The idler wheel of a robot track turns on a fixed axle that can be moved to tension the track. Along the axle, from the side plate's outer face, outward positive, in mm:

- -5 to 0: side plate, with a slot 8.3 wide; four sunk screw heads surround the slot.
- -13 to -5: tension block with an 8.3 slot; a jack screw in it pushes the axle sideways. An M8 washer and nut, 8.4 thick together, follow on its inner side.
- 6 to 13 and 19 to 26: the wheel's two 608 bearings, bore 8, with a loose spacer between them.
- 26 to 29: a loose spacer.
- 29 to 37: a second tension block, also with an 8.3 slot and a jack screw.
- 37 to 40: outer plate, with a slot for an M4 clamp screw.

The axle slides 4 either way and must not turn while the nut is tightened. It carries about 160 N at the wheel's middle, 18.5 out. Dry use; 600 a year.

The axle has to slide, lock and never spin. A 12 mm neck with two flats 8.1 mm apart fits the side plate's 8.3 mm slot, so the axle can move along it but holds against its own nut. The neck is 4.5 mm long in a 5 mm plate, so the nut pulls on the flange outside.

That flange is 16 mm across and bears 3.85 mm on each side of the slot. It steps down to 12 mm, to touch only the bearing's inner ring.

Inward, an 8 mm shank passes the first block and takes the M8 thread. Outward, a ground 7.995 mm seat carries both bearings and ends in the second block, 0.3 mm short of the outer plate, so that the M4 screw in its end clamps the stack.

It is turned from stainless steel 303. With 160 N taken at one point on a 33 mm span, bending is about 160 x 18.5 x 14.5 / 33 / 50 = 26 MPa.

The part in build123d (millimetres):

```python
"""Idler axle."""

import math
from build123d import *

EDGE = 0.5
HULL_W = 204
SIDE_X = HULL_W / 2
SIDE_T = 5
OUTER_X = 144
BLOCK_T = 8
SHAFT_D = 8
BEARING_W = 7
SLIP_D = SHAFT_D - 0.005
COLLAR_D = 12
HOUSING_H = 9
INNER_BEARING_X = SIDE_X + SIDE_T + HOUSING_H - BEARING_W
OUTER_BEARING_X = OUTER_X - HOUSING_H
COLLAR_L = 3
HUB_L = 13
FACE_D = 16
HUB_X = INNER_BEARING_X + BEARING_W + COLLAR_L
END_GAP = 0.3  # the end screws clamp the stack, not the shaft's end
END_THREAD, END_HOLE = 11, 13  # M4
CENTRE_D, TAPPED_CENTRE_D, CENTRE_ANGLE = 3, 5, 60  # centre holes
SHORT_SPACER = OUTER_BEARING_X - HUB_X - HUB_L
AXLE_START = 84
AXLE_FLANGE_L, SLOT_SHANK_D = 5, 8
NECK_D, NECK_L, NECK_FLATS = 12, 4.5, 8.1  # its flats slide in the side plate's slot and hold the axle against its nut
OUTER_BLOCK_X = OUTER_X - BLOCK_T  # a second tension block pushes the axle's outer end
BEARINGS_APART = 6
FREE_HUB_L = 2 * BEARING_W + BEARINGS_APART
IDLER_BEARING_X = OUTER_BLOCK_X - SHORT_SPACER - FREE_HUB_L


def turned(profile):
    """Half section of a round piece from (diameter, z) corners, to revolve about z."""
    with BuildSketch(Plane.XZ) as section:
        Polygon(*[(d / 2, z) for d, z in profile], align=None)
    return section.sketch


def centre_depth(d):
    return d / 2 / math.tan(math.radians(CENTRE_ANGLE / 2))


def spindle(profile, both_ends=False):
    """A shaft from its (diameter, z) corners, with a centre hole in each end, and M4 in the outer end or in both."""
    start, end, near = profile[0][1], profile[-1][1], TAPPED_CENTRE_D if both_ends else CENTRE_D
    with BuildPart() as body:
        revolve(turned([(0, start + centre_depth(near)), (near, start), *profile, (TAPPED_CENTRE_D, end), (0, end - centre_depth(TAPPED_CENTRE_D))]), Axis.Z)
        with Locations(*[(0, 0, z) for z in ((start, end) if both_ends else (end,))]):
            Hole(4 / 2, END_THREAD)
            Hole(3.3 / 2, END_HOLE)
    return body.part


FLANGE_AT = SIDE_X + SIDE_T - AXLE_START


def idler_axle_profile(stock=0):
    """(diameter, z) from the M8 end outward; stock is left on the ground seat."""
    neck, collar, seat, end = FLANGE_AT - NECK_L, FLANGE_AT + AXLE_FLANGE_L, IDLER_BEARING_X - AXLE_START, OUTER_X - END_GAP - AXLE_START
    d = SLIP_D + stock
    return [(SLOT_SHANK_D - 2, 0), (SLOT_SHANK_D, 1), (SLOT_SHANK_D, neck), (NECK_D - 2 * EDGE, neck), (NECK_D, neck + EDGE), (NECK_D, FLANGE_AT),
            (FACE_D, FLANGE_AT), (FACE_D, collar), (COLLAR_D, collar), (COLLAR_D, seat), (d, seat), (d, end - EDGE), (d - 2 * EDGE, end)]


blank = spindle(idler_axle_profile())
with BuildPart() as axle:
    add(blank)
    with Locations((0, 0, FLANGE_AT)):
        with PolarLocations(NECK_FLATS / 2, 2, start_angle=90):
            Box(NECK_D, NECK_D, NECK_L, align=(Align.MIN, Align.CENTER, Align.MAX), mode=Mode.SUBTRACT)

result = axle.part
```
